- Insulating foot of an in-line 32 V fuse holder; 100,000 a year.
- Datum: middle of the plane under two terminal blocks; x along the cables, z up. Both ends alike for blocks and cables.
- Block foot: x 15.3 to 31.4, 13.3 wide. Below it, a tenon 6.8 × 10, 4 deep, centred at x 27, with a toe 1 long and 7 wide pointing outward, its top at z −1.75.
- M3 × 8 screw from below at x 18: head 1.65 high, washer 9 × 0.8.
- Cables: up to 10 mm thick, axis at z 6.8.
- Cover: rim 21.8 wide, about 70 long, landing at z −0.2. Each end has a notch for the base, 14.2 wide at the rim and up to z 6.3, and a 10.4 arch about the cable's axis. Four hooks at x ±19.3, 5.8 wide, outer faces at y ±9.0, beads to ±9.5, shoulders at z −1.7, tips at z −3.4.
- Two 2.9 mm tapping screws hold it to a metal panel; a 0.5 mm film closes the underside.
- Each block may reach 85 °C and passes on 3 N m about z.

The base must insulate hot, live blocks and stop them turning, so it is flame-retardant polycarbonate, injection moulded.

The deck is 1.7 mm thick, which lets the toe slide under it with 0.05 mm to spare. Each window is 1 mm longer than the tenon on the inner side, so a block drops in and slides outward. Ribs guide it, and the window's outer edge stops it.

The deck's top is 5.4 mm above the panel. Washer and screw head end 4.15 mm below the deck's top, which leaves 1.25 mm over the panel for the film and air. The underside is hollow inside a 1.1 mm skirt, which keeps the walls even, save at the saddles behind the cradles: these are solid and about 3 mm thick, against the deck's 1.7 mm, and may sink.

Four slots, 6.6 × 1.9 mm, take the cover's hooks. Their ledges are open to the hollow, so steel from below forms them without slides. The mounting screws sit in wells 3.2 mm deep, and the end walls rise as 13.8 mm wide cradles for the cables.

CAD program (CadQuery, mm):

```python
"""Base. Here z runs up from the panel, 5.4 mm below the brief's datum."""

from math import radians, tan
import cadquery as cq

DRAFT, PLAY = 1, 0.1
HALF_W, TAIL_X, TAIL_ARC, EDGE_R = 10.9, 35.3, 40, 2
NOSE = (-35.3, 0, 25)
FLANK = [(-33.8, 8.7, 6), (-24.5, HALF_W, 30), (25, HALF_W, 50), (38, 9.2, 0)]
RIM_Z, DECK_Z, RIM_W = 5.2, 5.4, 2
SKIRT, UNDER_Z, WEB = 1.1, 3.7, 1  # hollow underside
LINER_T = 0.5  # self-adhesive film that shuts the live screws and tenons off from the panel
CRADLE_W, CRADLE_T, CRADLE_Z, CABLE_D = 13.8, 1.4, 11.5, 10.4
SADDLE_W, SADDLE_Z = 12.8, 10
RIB_T, RIB_H, SIDE_RIB_X, SIDE_RIB_L, END_RIB_L = 1.2, 1.2, 25.3, 3.6, 7
CATCH_X, LEDGE_Y, SLOT_L, SLOT_W = 19.3, 9.1, 6.6, 1.9
MOUNT_Y, WELL_D, WELL_FLOOR = 5.8, 6.6, 2.2
SCREW_HOLE = 3.4  # for M3 and for 2.9 mm tapping screws
MARK_X, MARK_Y, MARK_D, MARK_DEPTH = 8, 6.4, 3.4, 0.1
FOOT_X = 15.3
FACE_X = 31.5
BLOCK_W = 13.6
BLOCK_R = 0.4
FIX_X = 18
TENON_X = 27
TENON_L = 6.8
TENON_W = 10
TENON_R = 1
ROOT_R = 0.3
TOE_L = 1
TAPER = tan(radians(DRAFT))
ENDS = (0, 180)
MOUNTS, FIXINGS = [(0, MOUNT_Y), (0, -MOUNT_Y)], [(FIX_X, 0), (-FIX_X, 0)]


def rounded(corners):
    """A polygon whose corners (x, y, radius) are rounded."""
    points = [cq.Vector(x, y, 0) for x, y, _ in corners]
    shape = cq.Face.makeFromWires(cq.Wire.makePolygon(points, close=True))
    for point, (_, _, radius) in zip(points, corners):
        if radius:
            nearest = min(shape.Vertices(), key=lambda v: (v.Center() - point).Length)
            shape = shape.fillet2D(radius, [nearest])
    return shape


def plan(inset=0, corner=EDGE_R):
    """The outline of base and cover, drawn in by inset."""
    shape = rounded([NOSE, *[(x, -y, r) for x, y, r in FLANK], *FLANK[::-1]])
    circle = cq.Wire.makeCircle(TAIL_ARC, cq.Vector(0, 0, 0), cq.Vector(0, 0, 1))
    tail = circle.moved(cq.Location((TAIL_X - TAIL_ARC, 0, 0), (0, 0, 1), 180))
    shape = shape.intersect(cq.Face.makeFromWires(tail)).Faces()[0]
    if inset:
        shape = cq.Face.makeFromWires(shape.outerWire().offset2D(-inset, "intersection")[0])
    if corner:
        ends = sorted(shape.Vertices(), key=lambda v: v.Center().x)[-2:]
        shape = shape.fillet2D(corner - inset, ends)
    return cq.Sketch().face(shape.outerWire())


def tenon(grow=0, slide=0):
    """The outline of a block's tenon at its tip, drawn out inward by slide."""
    return (
        cq.Sketch()
        .push([(TENON_X - slide / 2, 0)])
        .rect(TENON_L + slide + 2 * grow, TENON_W + 2 * grow)
        .reset()
        .vertices()
        .fillet(max(TENON_R + grow, BLOCK_R))
        .reset()
    )


def drafted(outline, floor, top, angle):
    """An outline from floor to top, its walls leaning in by angle."""
    return cq.Workplane("XY", origin=(0, 0, floor)).placeSketch(outline).extrude(top - floor, taper=angle)


def cones(bottom_r, top_r, floor, height):
    """Upright cones at the mounting points."""
    cone = cq.Solid.makeCone(bottom_r, top_r, height)
    return cq.Workplane("XY", origin=(0, 0, floor)).pushPoints(MOUNTS).eachpoint(lambda loc: cone.moved(loc), True)


# Hollow underside: two ribs flank the tenons, and the liner lies on them and on the mounting bosses
rib_y = (TENON_W + 2 * PLAY + RIB_T) / 2
under_ribs = (
    cq.Workplane("XY", origin=(0, 0, UNDER_Z))
    .pushPoints([(0, rib_y), (0, -rib_y)])
    .rect(3 * TAIL_X, RIB_T)
    .extrude(LINER_T - UNDER_Z, taper=DRAFT / 2)
)
hollow = (
    drafted(plan(SKIRT), 0, UNDER_Z, DRAFT / 2)
    .cut(under_ribs)
    .cut(cones(WELL_D / 2 + WEB, WELL_D / 2 + WEB + UNDER_Z * TAPER, LINER_T, UNDER_Z))
)

# Platform; its end walls rise as cradles for the cables
flanks = (
    cq.Workplane("XY", origin=(0, 0, RIM_Z))
    .pushPoints([(0, HALF_W + CRADLE_W / 2), (0, -HALF_W - CRADLE_W / 2)])
    .rect(3 * TAIL_X, 2 * HALF_W)
    .extrude(CRADLE_Z, taper=-DRAFT)
)
base = (
    drafted(plan(), 0, CRADLE_Z, DRAFT)
    .cut(flanks)
    .cut(drafted(plan(CRADLE_T), RIM_Z, CRADLE_Z, -DRAFT / 2))
)

# A saddle behind each cradle locates its block
saddle = plan(CRADLE_T / 2).rect(3 * TAIL_X, SADDLE_W, mode="i")
between = cq.Workplane("XY", origin=(0, 0, RIM_Z)).rect(2 * FACE_X, 2 * HALF_W).extrude(CRADLE_Z, taper=-DRAFT)
cable = cq.Workplane("YZ", origin=(-1.5 * TAIL_X, 0, CRADLE_Z)).circle(CABLE_D / 2).extrude(3 * TAIL_X)
base = (
    base.union(drafted(saddle, RIM_Z, SADDLE_Z, DRAFT))
    .cut(between)
    .union(drafted(plan(RIM_W, 0), RIM_Z, DECK_Z, 0))
    .cut(cable)
)

# Ribs guide the blocks, which are set down at the end ribs and slid outward
end_rib_x = FOOT_X - TOE_L - PLAY - RIB_T / 2
side_ribs = (
    cq.Sketch()
    .rarray(2 * SIDE_RIB_X, BLOCK_W + RIB_T, 2, 2)
    .rect(SIDE_RIB_L, RIB_T)
    .reset()
    .vertices()
    .fillet(RIB_T / 4)
    .reset()
)
end_ribs = (
    cq.Sketch()
    .push([(end_rib_x, 0), (-end_rib_x, 0)])
    .rect(RIB_T, END_RIB_L)
    .reset()
    .vertices()
    .fillet(RIB_T / 4)
    .reset()
)
for ribs in (side_ribs, end_ribs):
    base = base.union(drafted(ribs, RIM_Z, DECK_Z + RIB_H, DRAFT))
base = base.cut(hollow)

# Windows for the blocks' tenons
window = drafted(tenon(PLAY, TOE_L), UNDER_Z, DECK_Z, -DRAFT)
for end in ENDS:
    base = base.cut(window.rotate((0, 0, 0), (0, 0, 1), end))
base = (
    base.edges()
    .filter(
        lambda e: abs(e.Center().z - DECK_Z) < 1e-3
        and FIX_X < abs(e.Center().x) < FACE_X - PLAY
        and abs(e.Center().y) < SADDLE_W / 2
    )
    .chamfer(ROOT_R)
)

well_h = DECK_Z - WELL_FLOOR
screw_holes = cq.Workplane("XY").pushPoints(MOUNTS + FIXINGS).circle(SCREW_HOLE / 2).extrude(CRADLE_Z)
base = base.cut(cones(WELL_D / 2 - well_h * TAPER, WELL_D / 2, WELL_FLOOR, well_h)).cut(screw_holes)

# Slots for the cover's hooks, and four shallow round marks
slots = (
    cq.Workplane("XY", origin=(0, 0, UNDER_Z))
    .rarray(2 * CATCH_X, 2 * LEDGE_Y - SLOT_W, 2, 2)
    .rect(SLOT_L, SLOT_W)
    .extrude(DECK_Z - UNDER_Z)
)
marks = (
    cq.Workplane("XY", origin=(0, 0, DECK_Z - MARK_DEPTH))
    .rarray(2 * MARK_X, 2 * MARK_Y, 2, 2)
    .circle(MARK_D / 2)
    .extrude(MARK_DEPTH)
)
result = base.cut(slots).cut(marks)
```
